Connection panel on the back of a robot's base. Datum: centre line x = 0, table z = 0; mm.

- Base: flat face 80 wide, up to z 124; opening x ±29, z 13 to 110; six M3 threads at x ±34.2, z 12, 63 and 114.
- To carry, with all bodies inside the opening:
  - power socket: body 28.7, flange 38 square, four M3 on a 29.4 square
  - signal socket: body 20, flange 26 square, four M3 on a 20 square
  - 9-pole D-sub: body 19.3 × 10.7, flange 38 × 20, two M3 at 25
  - two M9 air unions with 12 mm seals, an M7 button, an M4 earth stud
- Inside, a battery tray hangs on two M3 at x ±19, z 34.
- Load: plugs pushed and pulled by hand.
- It must earth the sockets; IP54.
- Yearly need: 1,200.

Everything here is holes in a flat plate, so it is laser cut from DC01 sheet, then drilled and tapped in a jig. Zinc plating keeps the surface conductive for the earth.

Thickness is set by the threads. At 3 mm an M3 has six turns, so twelve screws need no nuts behind, where cables crowd.

The layout starts with the largest flanges. Power socket and upright D-sub stand side by side at z 60, with 1 mm between flanges. The signal socket sits above the D-sub, 2 mm clear. Air unions, button and earth stud fill the upper corner beside it. The space below stays free for the tray.

The outline is 78 × 112 mm with 4 mm corners, inside the base's face. It covers the opening and all six screws. The D-sub's flange passes the nearest screw head by just under 1 mm, so it can't move outward.

CAD program (FreeCAD, mm):

```python
"""Rear panel, drawn flat: x is the brief's x, y its height z above the table; z = 0 is the outer face, z = 3 the inner."""

import FreeCAD as App
import Part
from FreeCAD import Vector

CLEAR = {3: 3.4, 4: 4.5, 5: 5.5, 6: 6.6, 8: 9}


def both_sides(*places):
    return [(x, side * y) for x, y in places for side in (1, -1)]


PANEL_W = 78
PANEL_Z = (7, 119)
PANEL_T = 3
PANEL_HOLES = [(side * 34.2, z) for z in (12, 63, 114) for side in (1, -1)]
POWER_AT, SIGNAL_AT, USER_AT, EARTH_AT, BUTTON_AT = (9.5, 60), (-15.5, 94), (-20.5, 60), (7, 88), (7, 102)
AIR_INLETS = [(22, 102), (22, 86)]
SHELL_20 = dict(hole=29, pitch=29.4)  # MIL-DTL-5015, insert 20-29
M23 = dict(hole=20.2, pitch=20)
ROUND_SOCKETS = [(POWER_AT, SHELL_20), (SIGNAL_AT, M23)]
DSUB_CUT = (20.2, 11.6)
DSUB_PITCH = 25
AIR_THREAD = 9
AIR_HOLE = AIR_THREAD + 0.3
BUTTON_HOLE = 7.2
TRAY_HOLES = [(side * 19, 34) for side in (1, -1)]


def oblong(x0, x1, y0, y1, radius):
    """A plate of the panel's thickness with rounded corners."""
    box = Part.makeBox(x1 - x0, y1 - y0, PANEL_T, Vector(x0, y0, 0))
    corners = [e for e in box.Edges if e.BoundBox.ZLength > PANEL_T / 2]
    return box.makeFillet(radius, corners)


def pierce(shape, places, d):
    return shape.cut([Part.makeCylinder(d / 2, PANEL_T + 2, Vector(x, y, -1)) for x, y in places])


def shifted(places, x, y=0):
    return [(p[0] + x, p[1] + y) for p in places]


def panel_plan():
    return oblong(-PANEL_W / 2, PANEL_W / 2, *PANEL_Z, 4)


def socket_holes(shell, centre=(0, 0)):
    half = shell["pitch"] / 2
    return shifted(both_sides((half, half), (-half, half)), *centre)


def jack_holes(x, y):
    return [(x, y + side * DSUB_PITCH / 2) for side in (1, -1)]


SOCKET_SCREWS = [p for centre, shell in ROUND_SOCKETS for p in socket_holes(shell, centre)]
PANEL_TAPPED = SOCKET_SCREWS + TRAY_HOLES + jack_holes(*USER_AT)


def dsub_cutout(x, y):
    h, w = DSUB_CUT
    return oblong(x - w / 2, x + w / 2, y - h / 2, y + h / 2, 2)


panel = panel_plan()
panel = pierce(panel, PANEL_HOLES, CLEAR[3])
for centre, shell in ROUND_SOCKETS:
    panel = pierce(panel, [centre], shell["hole"])
panel = pierce(panel, PANEL_TAPPED, 3)
panel = pierce(panel, AIR_INLETS, AIR_HOLE)
panel = pierce(panel, [BUTTON_AT], BUTTON_HOLE)
panel = pierce(panel, [EARTH_AT], 4)
panel = panel.cut(dsub_cutout(*USER_AT))

result = panel
Part.show(result)
```
